The stator of a six-pole servo motor is a 127 mm long stack of these sheets, welded together along the outside. Centred on the shaft axis, a rotor of 51.6 mm turns inside with a running gap of 0.7 mm, and its field in the gap is about 0.9 T, alternating at up to 150 Hz. Eighteen coil sides, evenly spaced, each hold 50 wires of 1.0 mm with insulation around them; the wires enter from the bore. Outside, an aluminium housing bored to 102 mm is shrunk on and must be 0.10 to 0.24 mm tight when cold. No weld bead may touch it. Enough sheets are needed for 1,500 motors a year.

At 0.5 mm thick, 254 sheets make the stack, or 381,000 a year, which pays for a progressive die. M400-50A is a common grade in that thickness and keeps losses modest at 150 Hz.

The bore is 53 mm. The teeth have parallel sides, 4.8 mm wide, so their field stays even along their length. Each collects the flux of 53π / 18 = 9.25 mm of gap, which gives 0.9 × 9.25 / 4.8 = 1.7 T. That is near saturation, and it leaves the rest of the pitch for copper. The slots run out to a radius of 41 mm with 2 mm corners. Their mouths are 2.4 mm wide, so the wire passes.

The outside is 102.16 mm for the shrink fit. Six half-round notches of 3 mm diameter keep the weld beads below that surface. They sit behind teeth, away from the slot floors.

The model, in FreeCAD:

```python
"""Lamination."""

import math
import FreeCAD as App
import Part
from FreeCAD import Vector

STATOR_BORE = 102
SHRINK_FIT = 0.16
LAMINATION_T = 0.5
SLOTS, AIR_BORE, TOOTH_W, SLOT_MOUTH, SLOT_TOP, SLOT_FLOOR, SLOT_R = 18, 53, 4.8, 2.4, 27.6, 41, 2
SLOT_ANGLE = 360 / SLOTS
WELD_NOTCHES, WELD_NOTCH_D = 6, 3


def polar(radius, degrees):
    return radius * math.cos(math.radians(degrees)), radius * math.sin(math.radians(degrees))


def lean(length, degrees):
    return length * math.tan(math.radians(degrees))


def flank(reach):
    """Half a slot's width at that reach from the axis; the teeth between the slots have parallel sides."""
    return lean(reach, SLOT_ANGLE / 2) - (TOOTH_W / 2) / math.cos(math.radians(SLOT_ANGLE / 2))


def slot_prism(top):
    floor = SLOT_FLOOR
    outline = Part.makePolygon([
        Vector(top, -flank(top), 0),
        Vector(floor, -flank(floor), 0),
        Vector(floor, flank(floor), 0),
        Vector(top, flank(top), 0),
        Vector(top, -flank(top), 0),
    ])
    prism = Part.Face(outline).extrude(Vector(0, 0, LAMINATION_T))
    corners = [e for e in prism.Edges
               if abs(e.CenterOfMass.x - floor) < 1e-4 and abs(e.CenterOfMass.z - LAMINATION_T / 2) < 1e-4]
    return prism.makeFillet(SLOT_R, corners)


LAMINATION_D = STATOR_BORE + SHRINK_FIT
WELD_PLACES = [polar(LAMINATION_D / 2, SLOT_ANGLE / 2 + 360 / WELD_NOTCHES * k) for k in range(WELD_NOTCHES)]

origin, axis = Vector(0, 0, 0), Vector(0, 0, 1)

slot = slot_prism(SLOT_TOP)
mouth = Part.makeBox(2 * SLOT_MOUTH, SLOT_MOUTH, LAMINATION_T, Vector(SLOT_TOP - SLOT_MOUTH, -SLOT_MOUTH / 2, 0))

# The disc's seam is turned into a weld notch, so that it leaves no edge on the rim
disc = Part.makeCylinder(LAMINATION_D / 2, LAMINATION_T)
disc.rotate(origin, axis, SLOT_ANGLE / 2)

cuts = [Part.makeCylinder(AIR_BORE / 2, LAMINATION_T)]
for k in range(SLOTS):
    cuts.append(slot.rotated(origin, axis, k * SLOT_ANGLE))
    cuts.append(mouth.rotated(origin, axis, k * SLOT_ANGLE))
for x, y in WELD_PLACES:
    cuts.append(Part.makeCylinder(WELD_NOTCH_D / 2, LAMINATION_T, Vector(x, y, 0)))

lamination = disc.cut(cuts).removeSplitter()

result = lamination
Part.show(result)
```
